Everything that stands still in a drone's lift motor hangs on this part: it carries the stator and both bearings, and bolts to the arm. Heights are from the arm's seat, with the rotor axis at x = y = 0. The arm offers M4 clearance holes at x ±25, y ±31, a recess of 66.1 mm diameter and 1.2 mm depth, and a 3.03 mm hole at (30, -20.5) for a 3 mm dowel that is pressed into this part. Two 15 × 28 × 7 mm bearings start at heights 1 and 19.5; only the lower is to be fixed, and the upper rides on a wave spring that is 1.4 mm high in use. The stator stack, 70.06 mm in the bore and 15 mm high, starts at 9.5 and is glued to the base; a round key of 2.5 mm radius, centred 36.5 mm from the axis on +x, enters the base. Three winding leads come down at x = -44, y 0 and ±4.7. A cover under the shaft's end is held from below by two M2.5 screws, on a 34 mm circle at 22.5° and 202.5° from +x. The rotor pulls up with 223 N and the stator reacts 8.7 N m. Cooling air must rise through the part, and wash water must drain. 1,500 are made yearly.

The rotor's air gap depends on bearings and stator sharing one axis, so I turn the base from 6061-T6 bar and cut both bearing seats and the stator's seat in one chucking, the lower bearing seat with a hooked bar through the 24 mm bore. Windows and keyway are milled afterwards.

The lower seat is 27.99 mm and grips its ring while cool. Over a rise of 30 K the aluminium outgrows the steel ring by 28 × 0.0000116 × 30 = 0.01 mm, which is all the grip there is, so the ring is also set in retaining compound. Above it a 24 mm shoulder takes the 223 N directly, since the lift pushes the ring upward. The upper seat is 28.02 mm, so that ring can slide on its spring.

The stator sits on a sleeve 70 mm outside with a 2.5 mm wall. If the key carried all the torque, it would press with 8.7 / 0.0345 = 252 N on a flank 1.0 mm deep and 15 mm long, about 17 MPa. Eight inner and eleven outer windows pass air and let water out, and a twelfth outer one, at the rear, is for the winding leads. Four places in the outer ring stay solid for 6 mm of M4 thread.

The model, in FreeCAD:

```python
"""Motor base. The arm's seat, from which the brief counts heights, is at z = 58 here."""

import math
import FreeCAD as App
import Part
from FreeCAD import Vector

SEAT_Z = 58
MOTOR_SCREWS = [(x, y) for x in (-25, 25) for y in (-31, 31)]
DOWEL, DOWEL_D, DOWEL_LENGTH, DOWEL_SEAT = (30, -20.5), 3, 6, 2.98
STATOR_BORE = 70
SHEET = 0.2
SHEETS = 75
STATOR_Z = 67.5
STACK = SHEET * SHEETS
KEY_AT, KEY_R = 36.5, 2.6
BEARING_D = 28
BEARING_W = 7
BEARING_Z = (59, 77.5)
FIXED_SEAT = BEARING_D - 0.01
FLOATING_SEAT = BEARING_D + 0.02
WAVE_H = 1.4
RIM_R, RIM_IN, RIM_Z, RIM_TOP, FLOOR_TOP = 54, 52, 60.8, 66, 64  # the rim has a fine knurl
HUB_R, HUB_TOP, SHOULDER_D, CARRIER_IN, CARRIER_TOP, LEDGE_R, SPOKE_TOP = 17, 84.5, 24, 32.5, 82.5, 36.5, 66
SPIGOT_R, SPIGOT_H, SEAT_R = 33, 1, 44
INNER_WINDOWS, OUTER_WINDOWS = (8, 17.5, 31, 3, 3.2), (16, 38, 51, 2.5, 3.2)  # count, from and to radius, rib, corner
SHAFT_COVER_CIRCLE = 34
SHAFT_COVER_ANGLE = 22.5
UP = Vector(0, 0, 1)


def polar(r, degrees):
    return r * math.cos(math.radians(degrees)), r * math.sin(math.radians(degrees))


def box_outline(a0, a1, b0, b1):
    return [(a0, b0), (a1, b0), (a1, b1), (a0, b1)]


def turned(profile):
    """A solid of revolution about z, from (radius, z) corners."""
    points = [Vector(r, 0, z) for r, z in profile]
    return Part.Face(Part.makePolygon(points + points[:1])).revolve(Vector(0, 0, 0), UP, 360)


def window(count, r0, r1, rib, corner):
    """One of count openings between straight ribs, centred on +x."""
    half = 180 / count
    z = SEAT_Z - SPIGOT_H
    a0 = half - math.degrees(math.asin(rib / 2 / r0))
    a1 = half - math.degrees(math.asin(rib / 2 / r1))
    inner_low, inner_high = Vector(*polar(r0, -a0), z), Vector(*polar(r0, a0), z)
    outer_low, outer_high = Vector(*polar(r1, -a1), z), Vector(*polar(r1, a1), z)
    outline = Part.Wire([
        Part.LineSegment(inner_low, outer_low).toShape(),
        Part.Arc(outer_low, Vector(r1, 0, z), outer_high).toShape(),
        Part.LineSegment(outer_high, inner_high).toShape(),
        Part.Arc(inner_high, Vector(r0, 0, z), inner_low).toShape(),
    ])
    opening = Part.Face(outline).extrude(Vector(0, 0, SPOKE_TOP - z))
    return opening.makeFillet(corner, [e for e in opening.Edges if e.BoundBox.ZLength > 1])


def outer_window_angles():
    """The four places of the motor screws stay solid."""
    return [k * 360 / OUTER_WINDOWS[0] for k in range(OUTER_WINDOWS[0]) if k % 4 != 2]


def shaft_cover_screws():
    """On two spokes of the base."""
    return [polar(SHAFT_COVER_CIRCLE / 2, SHAFT_COVER_ANGLE + turn) for turn in (0, 180)]


def base_profile():
    """The motor base as it comes off the lathe."""
    seat, upper, foot = FIXED_SEAT / 2, FLOATING_SEAT / 2, SEAT_Z - SPIGOT_H
    low, high = BEARING_Z[0] + BEARING_W, BEARING_Z[1] - WAVE_H
    return [(seat + 0.4, foot), (SPIGOT_R - 0.4, foot), (SPIGOT_R, foot + 0.4), (SPIGOT_R, SEAT_Z), (SEAT_R, SEAT_Z), (RIM_IN - 1, RIM_Z), (RIM_R, RIM_Z), (RIM_R, RIM_TOP - 0.4), (RIM_R - 0.4, RIM_TOP),
            (LEDGE_R, RIM_TOP), (LEDGE_R, STATOR_Z), (STATOR_BORE / 2, STATOR_Z), (STATOR_BORE / 2, CARRIER_TOP - 0.5), (STATOR_BORE / 2 - 0.5, CARRIER_TOP), (HUB_R, CARRIER_TOP), (HUB_R, HUB_TOP),
            (upper + 0.4, HUB_TOP), (upper, HUB_TOP - 0.4), (upper, high), (SHOULDER_D / 2, high), (SHOULDER_D / 2, low), (seat, low), (seat, foot + 0.4)]


base = turned(base_profile())
base = base.cut(turned(box_outline(HUB_R, CARRIER_IN, SPOKE_TOP, HUB_TOP)))
base = base.cut(turned(box_outline(LEDGE_R, RIM_IN, FLOOR_TOP, RIM_TOP))).removeSplitter()

inner_window, outer_window = window(*INNER_WINDOWS), window(*OUTER_WINDOWS)
windows = [inner_window.rotated(Vector(0, 0, 0), UP, k * 360 / INNER_WINDOWS[0]) for k in range(INNER_WINDOWS[0])]
windows += [outer_window.rotated(Vector(0, 0, 0), UP, angle) for angle in outer_window_angles()]
base = base.cut(windows)

base = base.cut(Part.makeCylinder(KEY_R, STACK, Vector(KEY_AT, 0, STATOR_Z)))  # keyway of the stack
for x, y in MOTOR_SCREWS:
    base = base.cut(Part.makeCylinder(2, FLOOR_TOP - SEAT_Z, Vector(x, y, SEAT_Z)))  # M4
dowel_at = Vector(*DOWEL, SEAT_Z)
base = base.cut(Part.makeCylinder(DOWEL_SEAT / 2, DOWEL_LENGTH / 2 + 0.6, dowel_at))
base = base.cut(Part.makeCylinder(DOWEL_D / 2 - 0.1, DOWEL_LENGTH / 2 + 1.1, dowel_at))
for x, y in shaft_cover_screws():
    screw_at = Vector(x, y, SEAT_Z - SPIGOT_H)
    base = base.cut(Part.makeCylinder(1.25, 5.6, screw_at))  # M2.5
    base = base.cut(Part.makeCylinder(1.025, 6.5, screw_at))

result = base.removeSplitter()
Part.show(result)
```
